The case with a vehicle's control boards needs a cover that keeps spray out and comes off for service. The case's rim measures 170 x 130 mm, with 5 mm corner radii. It has four M4 threads, 5 mm in from the edges at the corners.

Inside the screws a foam seal, 3.4 mm wide, runs round the opening. It stands 1 mm proud of the rim, and the cover must press it down until metal meets metal. The foam pushes back with about 0.3 N per mm of its length. Between screws the cover may bow by 0.2 mm at most, or the seal loses its squeeze. The deck lies 50 mm above the rim, but two brake hoses cross over the cover, and only 13 mm is free under them. Order quantity is 20 a year.

With only four screws, the question is how far the long edge bows over the 160 mm between them. I take half the cover's width, 65 mm, as a beam under 0.3 N/mm. At 3 mm thick it lifts 0.25 mm, over the limit. At 4 mm it lifts 0.11 mm, so it is 4 mm.

A folded rim would stiffen thinner sheet, but it costs bends and corners that a flat plate doesn't need at this number. The plate is 5052, cut by laser to the rim's outline, with four 4.5 mm holes, and stands the damp bare.

It stays flat underneath: the seal's room is in the case, so the cover can go on either way round.

The model, in build123d:

```python
"""Control lid."""

from build123d import *

CASE_SCREW = 5
LID_T = 4
CONTROL_CASE = (170, 130, 50)
CLEAR = {3: 3.4, 4: 4.5, 5: 5.5, 6: 6.6, 8: 9, 10: 11, 12: 13.5}


def lid_screws(size):
    return [(x * (size[0] / 2 - CASE_SCREW), y * (size[1] / 2 - CASE_SCREW)) for x in (-1, 1) for y in (-1, 1)]


size = CONTROL_CASE

with BuildPart() as cover:
    with BuildSketch():
        RectangleRounded(size[0], size[1], 5)
        with Locations(*lid_screws(size)):
            Circle(CLEAR[4] / 2, mode=Mode.SUBTRACT)
    extrude(amount=LID_T)

result = cover.part
```
